Every cable socket of a fan-cooled mains box sits on this rear wall. Datum: y right of centre seen from behind, z from the case's underside.

Case inside: y ±102.3, z 1.2 to 125.8. M3 screws enter through the floor at y 0 and ±88.5, 6.8 mm in from the outer face, and through the roof at y -39, 9.8 in, and y 57, 7.3 in. Fan: (52,76.5), M4 on an 82.5 square, 50 m³/h outward; bore 88, with a 33 hub and four 4 mm struts against the wall. Round sockets (body, M3 square): (-84,51) 24, 26; (-48.5,51) 28, 29.4; (-11.5,100.5) 25, 27. Breaker at (-85.5,96.5), 22x47.2 over its barbs, on a front plate taking M3 at (-38,81.5), (-38,114), (-57,97). Board-mounted D-subs: (-62,15.9) 54.8x7.9, posts 63.5; (-4,15.9) 16.3x7.9, posts 25; (52,17.3) 52.4x10.7, posts 61.1. M4 earths: (-6,77.5), (-18,72). Spare port 11x19 at (-13.5,48), M2 25 apart. IP20; 1,000 yearly.

So many openings and threads in one wall call for a turret punch, which cuts, countersinks and forms collars in one set-up. The wall is 1.2 mm DC01 steel, bent to a channel 202 mm wide with 15 mm flanges for the floor and roof screws, then nickel-plated so that it earths.

M3 threads are collars formed inward, 2.3 mm long. They leave the outer face flat for the front plate and socket flanges.

The fan blows through 43 slots of 25 x 3 mm with 2 mm webs. They open about 3,140 mm², but the fan's hub, struts and rim cover some 730 of it, so 50 m³/h leaves through 2,410 mm² at 5.8 m/s, and 3 mm suits IP20.

The D-sub windows are 2.5 mm wider and 3.5 mm taller than the shells, because those sockets sit where their boards put them. The breaker's window is 24 x 48 mm, so its barbs can open behind the front plate. One earth gets a hole for a pressed nut, the other a countersink for a flush stud.

The part in CadQuery (millimetres):

```python
"""Rear panel. Here x is the brief's y, y is its z, and the outer face is on z = 0, with the case's inside below.

REAR_TOP_SCREWS and REAR_FLOOR_SCREWS give (distance from the case's front, the brief's y).
"""

import cadquery as cq

L = 408
H = 127
T, R = 1.2, 1.2  # sheet, inside bend radius
REAR_X = L - T
END_W, FLANGE = 202, 15  # width of the panel, depth of its flanges
COLLAR_H = {2: 0, 3: 1.1, 4: 1.3}
CLEAR = {2: 2.4, 3: 3.4, 4: 4.5}
REAR_TOP_SCREWS = [(397, -39), (399.5, 57)]
REAR_FLOOR_SCREWS = [(400, y) for y in (-88.5, 0, 88.5)]
PCB_T = 1.6
BOARD_Z = 8
FAN = (52, 76.5)
FAN_HOLES = 82.5
SLOT_L, SLOT_W, SLOT_PITCH = 25, 3, (5, 27)
GRILLE = [(FAN[0] + column * SLOT_PITCH[0], FAN[1] + row * SLOT_PITCH[1]) for column in range(-8, 9)
          for row in ((-1, 0, 1) if abs(column) < 6 else (-0.5, 0.5) if abs(column) < 8 else (0,))]
INLET = ((-84, 51), 33, 26, 25, 26)  # bayonet shell, 3 pins
HEATER = ((-48.5, 51), 37, 29.4, 31.75, 30)  # 1 1/4-18 UNEF thread and hole square of MIL-DTL-5015 size 20, on a short shell
MOTOR = ((-11.5, 100.5), 34, 27, 28.58, 27)  # 1 1/8-18 UNEF thread and hole square of MIL-DTL-5015 size 18, on a short shell
REMOTE = (-62, (19, 18), 63.5, (54.8, 7.9), 12.6)
SERIAL = (-4, (5, 4), 25, (16.3, 7.9), 12.6)
BEARINGS = (52, (17, 16, 17), 61.1, (52.4, 10.7), 15.4)
DSUBS = (REMOTE, SERIAL, BEARINGS)
POST_HOLE = 3.4
BREAKER = (-85.5, 96.5)
BREAKER_WINDOW = (24, 48)
EARTH_SCREW = (-6, 77.5)
EARTH_STUD = (-18, 72)
STUD_CSK = (8.1, 6.4)
CLINCH_D = 5.4
BLANK = (-13.5, 48)
SPARE_PORT = (11, 19)
BLANK_PITCH = 25
FINGERS = [(-38, 81.5), (-38, 114)]
PIVOT = (-57, 97)
PANEL_T = 3


def square(centre, pitch):
    return [(centre[0] + x * pitch / 2, centre[1] + y * pitch / 2) for x in (-1, 1) for y in (-1, 1)]


def shifted(centre, points):
    return [(centre[0] + x, centre[1] + y) for x, y in points]


def dsub_centre(dsub):
    return dsub[0], BOARD_Z + PCB_T + dsub[4] / 2


def dsub_posts(dsub):
    return shifted(dsub_centre(dsub), [(-dsub[2] / 2, 0), (dsub[2] / 2, 0)])


def dsub_window(dsub):
    return dsub[3][0] + 2.5, dsub[3][1] + 3.5


JACK_POSTS = [p for dsub in DSUBS for p in dsub_posts(dsub)]
FAN_SCREWS = square(FAN, FAN_HOLES)
SOCKET_SCREWS = [p for socket in (INLET, HEATER) for p in square(socket[0], socket[2])]
MOTOR_SCREWS = square(MOTOR[0], MOTOR[2])
BLANK_SCREWS = shifted(BLANK, [(0, -BLANK_PITCH / 2), (0, BLANK_PITCH / 2)])
REAR_TOP_COLLARS = [(y, REAR_X - x) for x, y in REAR_TOP_SCREWS]
REAR_FLOOR_COLLARS = [(y, REAR_X - x) for x, y in REAR_FLOOR_SCREWS]
REAR_WINDOWS = [(BREAKER, BREAKER_WINDOW), (BLANK, SPARE_PORT)] + [(dsub_centre(dsub), dsub_window(dsub)) for dsub in DSUBS]
REAR_HOLES = [(CLEAR[4], FAN_SCREWS), (POST_HOLE, JACK_POSTS), (CLINCH_D, [EARTH_SCREW])] + [(socket[4], [socket[0]]) for socket in (INLET, HEATER, MOTOR)]
REAR_COLLARS = [(2, BLANK_SCREWS), (3, SOCKET_SCREWS + MOTOR_SCREWS + FINGERS + [PIVOT])]


def collars(sheet, d, places, face, rise=1):
    """Tapped collars that rise from each place on a face of the sheet, along its normal or (rise=-1) against it."""
    if COLLAR_H[d]:
        sheet = sheet.union(face.pushPoints(places).circle((d + T) / 2).extrude(rise * COLLAR_H[d]))
    return sheet.cut(face.pushPoints(places).circle(d / 2).extrude(1.5 * T, both=True))


def end_channel(top, bottom):
    """An end of the case, face on z = 0; top and bottom: (across, depth) of the collars in its flanges."""
    inside = (
        cq.Workplane("XY")
        .box(END_W, H - 4 * T, FLANGE - T, centered=(True, False, False))
        .translate((0, 2 * T, -FLANGE))
        .edges("|X and >Z")
        .fillet(R)
    )
    channel = (
        cq.Workplane("XY")
        .box(END_W, H - 2 * T, FLANGE, centered=(True, False, False))
        .translate((0, T, -FLANGE))
        .edges("|X and >Z")
        .fillet(R + T)
        .cut(inside)
    )
    channel = collars(channel, 3, [(x, -deep) for x, deep in top], cq.Workplane("XZ", origin=(0, H - 2 * T, 0)))
    return collars(channel, 3, [(x, -deep) for x, deep in bottom], cq.Workplane("XZ", origin=(0, 2 * T, 0)), rise=-1)


panel = end_channel(REAR_TOP_COLLARS, REAR_FLOOR_COLLARS)
panel = panel.pushPoints(GRILLE).slot2D(SLOT_L, SLOT_W, 90).cutBlind(-T)
for centre, size in REAR_WINDOWS:
    panel = panel.pushPoints([centre]).rect(*size).cutBlind(-PANEL_T)
for d, places in REAR_HOLES:
    panel = panel.pushPoints(places).hole(d, PANEL_T)
for d, places in REAR_COLLARS:
    panel = collars(panel, d, places, cq.Workplane("XY", origin=(0, 0, -T)), rise=-1)
panel = panel.pushPoints([EARTH_STUD]).cskHole(STUD_CSK[1], STUD_CSK[0], 90)

result = panel
```
